Please design the side wall of a small hydraulic tank that carries its oil connections, 150 a year. Measure from the lower front corner.

The tank's bent wrapper is 475 mm long, 340 mm high in front and 425 mm at the rear, with outside bends of 9 mm radius. This wall closes its open side. Both stand on the tank's 6 mm floor plate and are welded to it. A 60 mm tube crosses the tank at 79 along, 203 up, and must be sealed into the wall.

The oil stands 300 mm high at rest and 254 mm with all cylinders out. Four fittings with 40 mm spigots are needed: suction (for a 38 mm hose), leak-oil return, a level sensor and a sight glass. The glass is read through a window centred 348 mm along. Pressure inside reaches 0.2 bar.

The oil levels place the fittings. The sight glass sits at the resting level, 300 mm up and 348 mm along, behind its window. The suction is at 105 mm, so it stays well covered with all cylinders out. The sensor is at 205 mm: 49 mm under the lowest normal level and about 80 mm above the suction's opening, so it warns before the pump draws air. Leak oil enters at 215 mm, under the surface.

The outline follows the wrapper's outside, corners included, so the wall covers its edge and is welded round it.

In 3 mm S355, 0.2 bar gives about 0.39 × 0.02 × 382² / 3² = 126 MPa at the edge, taking the wall as a clamped plate without help from the tube. All holes are laser-cut with 0.3 mm of play for welding.

The model, in build123d:

```python
"""Tank inner side: x to the rear, y up; the lower front corner is at (-285, 0)."""

from build123d import *

WELD_PLAY = 0.3
RIM_Z = 642
DECK = -57
DECK_Z = RIM_Z + DECK
TANK_X = (-285, 190)
TANK_HEIGHTS = (340, 425)
TANK_WALL = 3
TANK_FLOOR = 6
SUCTION_AT = (70, 105)
GAUGE_AT = (63, 300)
LEAK_OIL_AT = (130, 215)
SENSOR_AT = (55, 205)  # 49 under the level with all rods out, 81 over the suction
PIN_WAY_D = 60
CYLINDER1_FOOT = (206, 794)


def rounded(*corners):
    """An outline through corners (x, y), or (x, y, radius) where the corner is rounded."""
    with BuildSketch() as outline:
        Polygon(*[corner[:2] for corner in corners], align=None)
        for x, y, *radius in corners:
            if radius:
                fillet(outline.vertices().sort_by_distance((x, y, 0))[0], radius[0])
    return outline.sketch


def plate(outline, thickness, *holes, windows=()):
    """A flat piece about its middle plane; holes are (diameter, places)."""
    with BuildPart() as piece:
        with BuildSketch():
            add(outline)
            for diameter, places in holes:
                with Locations(*places):
                    Circle(diameter / 2, mode=Mode.SUBTRACT)
            for window in windows:
                add(window, mode=Mode.SUBTRACT)
        extrude(amount=thickness / 2, both=True)
    return piece.part


TANK_LID = list(zip(TANK_X, TANK_HEIGHTS))
TANK_LINE = [(TANK_X[1], 0), *TANK_LID[::-1], (TANK_X[0], 0)]
PIN_WAY = (-CYLINDER1_FOOT[0], CYLINDER1_FOOT[1] - DECK_Z - TANK_FLOOR)


def tank_side(*holes):
    return plate(rounded(TANK_LINE[0], (*TANK_LINE[1], 9), (*TANK_LINE[2], 9), TANK_LINE[3]), TANK_WALL, (PIN_WAY_D + WELD_PLAY, [PIN_WAY]), *holes)


result = tank_side((40.3, [SUCTION_AT, GAUGE_AT, LEAK_OIL_AT, SENSOR_AT]))
```
